- Upright plate in the frame of a motorised 10 t machinery skate. It carries two wheel axles on one face and a gearbox on the other.
- Datum: the floor, and the upright line through the gearbox's axis.
- Axles: 80.4 mm to each side, 62.5 mm high. Each enters from the wheel side with a 35 mm journal and ends in an M30 × 1.5 thread, 8 mm long. A 42 mm sleeve is clamped against the wall round it.
- Gearbox: axis 72 mm high, spigot 76 × 10 mm, raised face 108 mm, four M10 bolts on a 96 mm circle at 60°, 120°, 240° and 300° from the horizontal.
- Load plate's underside at 130 mm, floor pan at 10 mm. End walls, 10 mm thick, have their inner faces 178 mm to each side.
- Loads at an axle: 20 kN upward and 16.3 kN along it.
- 600 a year.

The plate must hold two axles and a gearbox parallel, although it is welded into a frame. I laser-cut it from S355 and leave all fits until the seams are done.

The axle sets the thickness. A 0.5 mm spot face squares the sleeve, a plain 35 mm seat 5 mm deep takes the upward load, and 9.5 mm remain for the thread that takes the 16.3 kN. That makes 15 mm.

On the other face a 109 mm spot face, 1 mm deep, squares the gearbox, and the 76 mm bore runs through. Axle and gearbox axes are 81 mm apart, so 81 − 38 − 17.5 = 25.5 mm of steel stays between the bores.

The plate fills the height from pan to load plate, so it also backs the pan. A tab at each end, 46 mm high, passes through the end wall, locates the plate and is welded there.

The part in CadQuery (millimetres):

```python
"""Inner wall, lying flat: x = 0 is the gearbox's axis, y the height above the floor; the gearbox's side is z = 0, the wheels' side z = 15."""

import math
import cadquery as cq

SIDES = (1, -1)
M10_CLEAR = 11
LEAD_IN = 0.5
HALF_L = 188
WALL_TOP = 130
END_T = 10  # front and rear wall
INSIDE_L = HALF_L - END_T
INNER_T = 15
INNER_BOTTOM = 10  # the plate reaches down to the floor pan and backs it
TAB_Z = (54, 100)  # tabs of the inner walls in the end walls
WHEEL_D = 125
AXLE_Z = WHEEL_D / 2
AXLE_D = 35  # in the inner wall
SLEEVE_FACE = (44, 0.5)  # spot face on the inner wall, square to the seat
AXLE_THREAD = (30, 1.5, 8)  # M30 x 1.5 and its length; 200 N m clamp bearing and sleeve to the inner wall
AXLE_SEAT = 5  # depth of the plain seat in the inner wall, under the spot face
MODULE = 3
PINION_TEETH, WHEEL_TEETH = 23, 31
PINION_Z = 72
GEAR_CENTRES = MODULE * (PINION_TEETH + WHEEL_TEETH) / 2
PINION_RISE = math.degrees(math.asin((PINION_Z - AXLE_Z) / GEAR_CENTRES))
AXLE_Y = GEAR_CENTRES * math.cos(math.radians(PINION_RISE))
GEARBOX_PCD = 96
GEARBOX_BOLT_ANGLES = (60, 120, 240, 300)
GEARBOX_SEAT = 76
GEARBOX_LAND = (108, 2)  # its raised mounting face
GEARBOX_FACE = (GEARBOX_LAND[0] + 1, 1)  # spot face for that on the inner wall, square to the seat


def polar(radius, angle):
    return radius * math.cos(math.radians(angle)), radius * math.sin(math.radians(angle))


GEARBOX_BOLTS = [polar(GEARBOX_PCD / 2, a) for a in GEARBOX_BOLT_ANGLES]
AXLES = [(s * AXLE_Y, AXLE_Z) for s in SIDES]


def plate(half, bottom, top):
    return cq.Workplane("XY", origin=(0, bottom, 0)).box(
        2 * half, top - bottom, INNER_T, centered=(True, False, False)
    )


wall = plate(INSIDE_L, INNER_BOTTOM, WALL_TOP).union(plate(HALF_L, *TAB_Z))

wall = (
    wall.faces(">Z").workplane(origin=(0, 0, 0))
    .pushPoints(AXLES)
    .hole(*SLEEVE_FACE)
    .faces(">Z").workplane(origin=(0, 0, 0))
    .pushPoints(AXLES)
    .cboreHole(AXLE_THREAD[0], AXLE_D, SLEEVE_FACE[1] + AXLE_SEAT)  # M30 x 1.5
)

wall = (
    wall.faces("<Z").workplane(origin=(0, PINION_Z, 0))
    .cboreHole(GEARBOX_SEAT, *GEARBOX_FACE)
    .faces("<Z").workplane(origin=(0, PINION_Z, 0))
    .pushPoints(GEARBOX_BOLTS)
    .hole(M10_CLEAR)
)

# lead-in at the mouth of the axle seats
wall = (
    wall.edges("%CIRCLE")
    .filter(lambda e: abs(2 * e.radius() - AXLE_D) < 0.005 and e.Center().z > INNER_T - 1)
    .chamfer(LEAD_IN)
)

result = wall
```
